- The sloping aft leg of a welded sensor arch on a small boat; one on each side, 40 a year.
- Positions: x from the transom, z from the keel.
- Foot: an M10 bolt across the boat at x 945, z 720, against a 6 mm upright bracket on its inner side. The deck below is at z 690.
- Top: ends under a flat plate at z 1,110, its middle at x 1,462.
- Rails 30 wide are welded to its underside at z 720, 903 and 1,085. A post, 20 by 30, also meets the underside at x 1,400. A cross tube joins its inner side at z 1,095.
- Worst load: someone shoves the arch sideways with 500 N. This leg's share is 125 N at the cross tube.
- Salt spray. The foot's bolt must be tightened hard.

From the foot's bolt to the plate the leg rises 390 mm over 517, so it slopes 37 degrees. Up to the cross tube it is 623 mm long, and the sideways shove bends it by 125 N × 0.623 m = 78 N m. Box tube of 50 × 30 × 2 has 3,008 mm³ in that direction, but the bending is greatest at the foot's bolt, where the 16.25 mm cross hole leaves 2,157 mm³. There it sees 36 MPa. That leaves room for the strength that 6061 loses beside a weld.

The 30 mm side matches the rails, so the truss is flush on both faces.

It is sawn from stock tube, with both ends mitred level. The lower cut is at z 697, 7 mm above the deck, so the bolt carries the leg and the tube never rocks on its end.

A hard-tightened bolt would crush 2 mm walls. The cross hole is therefore 16.25 mm, for a 16 mm spacer sleeve, and leaves 17 mm of tube on either side.

The model, in CadQuery:

```python
"""Rear leg. The origin is the tube's middle at the foot's bolt; x runs up along the leg, y points to its upper side and z across the boat."""

import math
import cadquery as cq

TUBE = 30
TUBE_WALL = 2
ARCH_FOOT_Z = 697
RADAR_Z = 1110
z, angle, deep = 720, 37, 50  # the height of a point on its middle, its slope, its depth
LEG_SLEEVE = 16

# Where the bar begins and ends along its middle, and the mitre there.
start = (ARCH_FOOT_Z - z) / math.sin(math.radians(angle))
end = (RADAR_Z - z) / math.sin(math.radians(angle))
mitre = angle - 90
slant = math.tan(math.radians(mitre)) * deep / 2

# A length of box tube along x.
result = (
    cq.Workplane("XY")
    .polyline([(start - slant, -deep / 2), (end - slant, -deep / 2), (end + slant, deep / 2), (start + slant, deep / 2)])
    .close()
    .extrude(TUBE / 2, both=True)
    .cut(cq.Workplane("XY").box(4 * max(-start, end), deep - 2 * TUBE_WALL, TUBE - 2 * TUBE_WALL))
    .cut(cq.Workplane("XY").circle((LEG_SLEEVE + 0.25) / 2).extrude(TUBE, both=True))
)
```
